An underwater vehicle is lifted by a handle that may not be screwed into its pressure hull, a painted aluminium tube 224 mm in diameter. This piece grips the tube over a 1 mm rubber pad. On top a stainless block, 60 mm long and 25.4 mm wide, is welded to it and pulls up with 600 N. Low on each side, 25° below the horizontal, it gets a welded M5 stud for a block that steadies an arm; those blocks will be cut to fit its outside. It lives in sea water and must come off for repainting. Plan for 300 a year.

Welding to a stainless block and life in sea water both call for stainless steel 316. The piece is a split ring from 3.04 mm sheet, 64 mm wide, so the 60 mm block and its welds have room.

The strip is cut by laser with its screw holes, the ears are bent, the ends beside them are pressed to the radius, where the rolls don't reach, and then it is rolled. Inside radius is drawn at 112.9 mm against 113 mm over the free pad, so the ring bears on the rubber before it is fully closed and the paint never touches steel.

The ears stand 3.8 mm apart. Two M5 screws, 36 mm apart, pull them together through 5.5 mm holes; undone, they let the ring spring open.

Under 600 N each side carries 300 N. The screws sit 17 mm outside the strip's middle line, so the ear's root takes 5 N m. On 64 x 3.04 mm that is 51 MPa, on top of the clamping; bending beside the block is to be tested. Closing the ring to the drawn gap would bend the ears: to give by 0.1 mm, even soft solid rubber with a modulus of 2.2 MPa needs 0.22 MPa, which is 1.6 kN in the strip and 270 MPa at the ear's root, and the steel yields at 205 MPa. So each screw is tightened to 300 N only, 0.3 N m above the running torque of its lock nut. That adds 102 MPa, 153 MPa in all, still presses the ring on the pad with 3.8 kN all round, and leaves the ears up to 0.6 mm further apart than drawn. The split belongs underneath, between the studs.

The part in FreeCAD (millimetres):

```python
"""Band, without the block and studs that are welded on. The tube's axis is z, forward, and the split is on +x.

On the vehicle the split lies 25 degrees to port of the lowest point. Counted from +x toward +y, the block's middle is then at 155 degrees and the studs are at 40 and 270.
"""

import math
import FreeCAD as App
import Part
from FreeCAD import Vector

HULL_R = 112
BAND_W = 64
SIDES = (-1, 1)  # the two ways from the middle
CLEARANCE = {3: 3.4, 4: 4.5, 5: 5.5, 6: 6.6, 8: 9}  # ISO 273 holes


def cos(degrees):
    return math.cos(math.radians(degrees))


def sin(degrees):
    return math.sin(math.radians(degrees))


def polar(radius, degrees):
    return Vector(radius * cos(degrees), radius * sin(degrees), 0)


PAD_T = 1
BAND_T = 3.04
BAND_BEND = 3.5
BAND_OPEN = 5.5
BAND_RUN = 3
BAND_EAR = 20
PAD_SQUEEZE = 0.1  # as drawn; the two screws across the band's gap are tightened lightly and squeeze it less
BAND_R = HULL_R + PAD_T - PAD_SQUEEZE + BAND_T
EAR_HOLE_FROM_END, EAR_HOLE_Z = 8, 18


def band_line(out):
    """A line along the strip, out from its middle, from the end of the roll to the end of an ear: roll end, bend start, bend middle, bend end, tip."""
    heading, bend = BAND_OPEN - 90, BAND_BEND + BAND_T / 2 - out
    roll = polar(BAND_R - BAND_T / 2 + out, BAND_OPEN)
    start = roll + polar(BAND_RUN, heading)
    centre = start + polar(bend, BAND_OPEN)
    middle = centre + polar(bend, 225 + BAND_OPEN / 2)
    end = centre + Vector(0, -bend, 0)
    return roll, start, middle, end, end + Vector(BAND_EAR, 0, 0)


def across(point):
    """The same point on the other side of the split."""
    return Vector(point.x, -point.y, point.z)


def band_side(out):
    """The strip's edges, out from its middle, in order from the tip of the ear on +y to the tip of the other."""
    roll, start, middle, end, tip = band_line(out)
    return [
        Part.LineSegment(tip, end).toShape(),
        Part.Arc(end, middle, start).toShape(),
        Part.LineSegment(start, roll).toShape(),
        Part.Arc(roll, Vector(-roll.Length, 0, 0), across(roll)).toShape(),
        Part.LineSegment(across(roll), across(start)).toShape(),
        Part.Arc(across(start), across(middle), across(end)).toShape(),
        Part.LineSegment(across(end), across(tip)).toShape(),
    ]


outer_tip, inner_tip = band_line(BAND_T / 2)[-1], band_line(-BAND_T / 2)[-1]
EAR_Y, EAR_HOLE_X = outer_tip.y, outer_tip.x - EAR_HOLE_FROM_END
BAND_SCREWS = [Vector(EAR_HOLE_X, -EAR_Y, s * EAR_HOLE_Z) for s in SIDES]

outline = Part.Wire(
    band_side(BAND_T / 2)
    + [Part.LineSegment(across(outer_tip), across(inner_tip)).toShape()]
    + band_side(-BAND_T / 2)[::-1]
    + [Part.LineSegment(inner_tip, outer_tip).toShape()]
)
outline.translate(Vector(0, 0, -BAND_W / 2))
band = Part.Face(outline).extrude(Vector(0, 0, BAND_W))

for place in BAND_SCREWS:
    band = band.cut(Part.makeCylinder(CLEARANCE[5] / 2, 2 * EAR_Y + 2, place - Vector(0, 1, 0), Vector(0, 1, 0)))

result = band
Part.show(result)
```
